We need 20 million a year of a cheap, disposable vessel, open at the top and round at the bottom, for 5 mL of watery clinical sample viewed through the wall.

Measure heights down from the rim; overall length is 75 mm.

- **Rack:** holes of 12.7 to 13 mm.
- **Cap plug:** 10.45 mm across, needing 0.1 to 0.2 mm diametral interference from 0.5 to 3 mm down. The cap stops on the rim.
- **Cap ribs:** spring over 12.5 mm at most, then hold behind an edge 12.1 to 12.3 mm across, 3 to 3.6 mm down. Beneath it, 12.05 mm at most.
- **Centrifuge cup:** hemispherical, 11.4 to 13 mm across, under an opening 12.7 mm or wider. It pushes up with 110 N while liquid presses on the floor at 1 MPa.

It works from -20 to 56 °C, is wiped with ethanol or bleach, and gets no finishing by hand.

Clarity, low cost and watery contents point to medical-grade polystyrene, injection moulded in one piece.

The plug sets a 10.3 mm mouth bore and the ribs a 12.0 mm barrel, which leaves a nominal 0.85 mm wall. Barrel and bore both narrow downward by just under 0.3° a side, so the wall stays even and the tube releases. A 12.2 mm collar ends in a square step 3.3 mm down for the ribs. The mould parts on a 12.4 mm bead at the rim, away from the sealing bore, and a 0.5 mm radius leads the plug in.

The melt enters at the dome's pole and fills evenly round the core. Its stub sits in a 0.2 mm dimple, so the cup bears on a rounded foot instead. The inner sphere is raised 0.3 mm and carries a low crown, which keeps 0.85 mm over the gate. Hoop stress near the floor is 1.0 x 4.8 / 0.85 = 5.6 MPa, against about 40 MPa.

The model, in CadQuery:

```python
"""Tube."""

from math import asin, cos, radians, sin, sqrt, tan
import cadquery as cq

LENGTH = 75
WALL = 0.85
FLOOR_WALL = 1.15  # the dome thickens toward the gate, where it carries the load of a spin
BARREL_D = 12
DOME_D = 11.3  # seats in a round-bottom 12x75 rotor adapter
COLLAR_D, COLLAR_H = 12.2, 3.3  # the ribs of a two-position 12 mm cap catch under it
DRAFT = radians(0.5)  # on the collar and the band under the seam
BEAD_D, BEAD_R = 12.4, 0.25
MOUTH_R = 0.5  # leads the plug of a 12 mm cap into the bore
SEAM_Z, SEAM_STEP = 6, 0.03  # ring left by the cavity's bottom insert
FOOT_D, FOOT_R = 3.6, 1  # the dimple's rounded edge, which bears in the adapter's cup
DIMPLE_H, DIMPLE_SLOPE = 0.2, radians(10)  # keeps the gate's stub clear
GATE_D, STUB_H = 0.9, 0.1
BUMP_R, BUMP_BLEND = 3, 1.5  # the low crown in the floor, a full wall over the gate
BORE_D = BARREL_D - 2 * WALL
DOME_R = DOME_D / 2
SEAT = asin(FOOT_D / 2 / (DOME_R - FOOT_R))  # from the pole to where the foot runs into the dome
DOME_Z = FOOT_R + (DOME_R - FOOT_R) * cos(SEAT)  # the dome's centre: the foot lies on z = 0
FLOOR_R = DOME_R - WALL
FLOOR_Z = DOME_Z + FLOOR_WALL - WALL  # the floor's centre
COLLAR_Z = LENGTH - COLLAR_H
BEAD_Z = LENGTH - BEAD_R
STUB_Z = DIMPLE_H - STUB_H

# Dimple, foot, dome, seam ring, barrel and collar; the collar runs up into the bead
foot_start = (FOOT_D / 2 - FOOT_R * sin(DIMPLE_SLOPE), FOOT_R - FOOT_R * cos(DIMPLE_SLOPE))
foot_end = (FOOT_D / 2 + FOOT_R * sin(SEAT), FOOT_R - FOOT_R * cos(SEAT))
flank_x = foot_start[0] - (DIMPLE_H - foot_start[1]) / tan(DIMPLE_SLOPE)
band_x = DOME_R + (SEAM_Z - DOME_Z) * tan(DRAFT)
collar_x = COLLAR_D / 2 + (BEAD_Z - COLLAR_Z) * tan(DRAFT)
tube = (
    cq.Workplane("XZ")
    .moveTo(0, DIMPLE_H)
    .lineTo(flank_x, DIMPLE_H)
    .lineTo(*foot_start)
    .threePointArc((FOOT_D / 2, 0), foot_end)
    .radiusArc((DOME_R, DOME_Z), -DOME_R)
    .lineTo(band_x, SEAM_Z)
    .lineTo(band_x + SEAM_STEP, SEAM_Z)
    .lineTo(BARREL_D / 2, COLLAR_Z)
    .lineTo(COLLAR_D / 2, COLLAR_Z)
    .lineTo(collar_x, BEAD_Z)
    .lineTo(0, BEAD_Z)
    .close()
    .revolve(360, (0, 0, 0), (0, 1, 0))
)

# Flat rim with its bead
bead = (
    cq.Workplane("XZ")
    .moveTo(0, BEAD_Z - BEAD_R)
    .lineTo(BEAD_D / 2 - BEAD_R, BEAD_Z - BEAD_R)
    .threePointArc((BEAD_D / 2, BEAD_Z), (BEAD_D / 2 - BEAD_R, LENGTH))
    .lineTo(0, LENGTH)
    .close()
    .revolve(360, (0, 0, 0), (0, 1, 0))
)
tube = tube.union(bead)

# Bore, with its round floor and the bump
bump_z = DIMPLE_H + WALL - BUMP_R  # the bump's centre
bump_reach = BUMP_R + BUMP_BLEND  # from the bump's centre to the blend's
floor_reach = FLOOR_R - BUMP_BLEND  # from the floor's centre to the blend's
apart = FLOOR_Z - bump_z
rise = (apart**2 + bump_reach**2 - floor_reach**2) / (2 * apart)
blend_x, blend_z = sqrt(bump_reach**2 - rise**2), bump_z + rise
bump_end = (blend_x * BUMP_R / bump_reach, bump_z + rise * BUMP_R / bump_reach)
floor_start = (
    blend_x * FLOOR_R / floor_reach,
    FLOOR_Z + (blend_z - FLOOR_Z) * FLOOR_R / floor_reach,
)
bore = (
    cq.Workplane("XZ")
    .moveTo(0, bump_z + BUMP_R)
    .radiusArc(bump_end, BUMP_R)
    .radiusArc(floor_start, -BUMP_BLEND)
    .radiusArc((FLOOR_R, FLOOR_Z), -FLOOR_R)
    .lineTo(BORE_D / 2, LENGTH)
    .lineTo(0, LENGTH)
    .close()
    .revolve(360, (0, 0, 0), (0, 1, 0))
)
tube = tube.cut(bore)
tube = tube.faces(">Z").edges(cq.selectors.RadiusNthSelector(0)).fillet(MOUTH_R)

# The gate's stub
stub = cq.Workplane("XY", origin=(0, 0, STUB_Z)).circle(GATE_D / 2).extrude(STUB_H)
result = tube.union(stub)
```
